- Inner half of a telescopic drive shaft between a differential and a sprung wheel.
- Datum: the middle of the inner universal joint, z toward the wheel.
- Joint: a cross block 8.8 mm across, with a hardened pin 2 mm thick and 16 mm long through it. The joint bends up to 25°. The opposite fork is 16 mm across, with ears 8 mm wide.
- Outer half: a sleeve whose bore is 8.72 mm, with two flats 6.52 mm apart. They lie parallel to the 2 mm pin, so that the forks at both ends of the drive shaft stand in line. At ride height this bore runs from z = 32 to 56, and then opens to 9 mm as far as z = 91.
- As the wheel moves, the sleeve slides up to 1.4 mm outward and 0.7 mm inward from there.
- Torque: 2.1 N m at most, either way.
- Speed: up to 28 turns a second, in dust and splashes.
- Number: 160 a year.

The shaft must pass torque while it slides, so I give it two flats, 6.4 mm apart on an 8.6 mm round. Torque loads about half of each flat: some 560 N on 69 mm², or 8 MPa on average. Bare aluminium would gall under that, so the part is hard-anodised and greased. The coating also takes up part of the 0.12 mm of play.

Torsion on a 6.4 mm core gives 2,100 / 51.5 = 41 MPa, which 6061-T6 carries easily.

The slide runs from z = 24 to 66. The whole 24 mm of sleeve bore therefore stays engaged, with more than 6 mm to spare before the shoulder. The fork is 16 mm across with a 9.2 mm gap, free round the block, and a cone leads from it into an 11.5 mm neck. Everything round is turned in one piece. The ears and flats are then milled, and the pin's 2.05 mm hole is drilled across.

CAD program (CadQuery, mm):

```python
"""Half shaft."""

import cadquery as cq

FORK_D, FORK_GAP, FORK_THROAT, FORK_BORE = 16, 9.2, 9, 2.05
SLIDE_D = 8.6
SLIDE_FLATS = 6.4
SLIDE_FROM = 24
EAR_R = 4
SIDES = (-1, 1)
HALF_SHAFT = [(FORK_D, 12), (11.5, 17), (11.5, SLIDE_FROM), (SLIDE_D, SLIDE_FROM), (SLIDE_D, 65), (SLIDE_D - 2, 66)]


def fork(shank, gap, bore):
    """Two ears on a turned shank: the joint's middle at the origin, its pin along y, the shank toward +z."""
    top = shank[-1][1]
    turned = (
        cq.Workplane("XZ")
        .polyline([(0, -FORK_D), (FORK_D / 2, -FORK_D), *[(d / 2, z) for d, z in shank], (0, top)])
        .close()
        .revolve(360, (0, 0), (0, 1))
    )
    ears = (
        cq.Workplane("XZ")
        .moveTo(-EAR_R, 0)
        .threePointArc((0, -EAR_R), (EAR_R, 0))
        .lineTo(EAR_R, FORK_THROAT)
        .lineTo(FORK_D, FORK_THROAT)
        .lineTo(FORK_D, top)
        .lineTo(-FORK_D, top)
        .lineTo(-FORK_D, FORK_THROAT)
        .lineTo(-EAR_R, FORK_THROAT)
        .close()
        .extrude(FORK_D, both=True)
    )
    slot = (
        cq.Workplane("XY", origin=(0, 0, -FORK_D))
        .box(2 * FORK_D, gap, FORK_D + FORK_THROAT, centered=(True, True, False))
    )
    pin = cq.Workplane("XZ").circle(bore / 2).extrude(9, both=True)
    return turned.intersect(ears).cut(slot).cut(pin)


flats = (
    cq.Workplane("XY", origin=(0, 0, SLIDE_FROM))
    .pushPoints([(side * (SLIDE_FLATS + SLIDE_D) / 2, 0) for side in SIDES])
    .rect(SLIDE_D, 2 * SLIDE_D)
    .extrude(HALF_SHAFT[-1][1] - SLIDE_FROM)
)

result = fork(HALF_SHAFT, FORK_GAP, FORK_BORE).cut(flats)
```
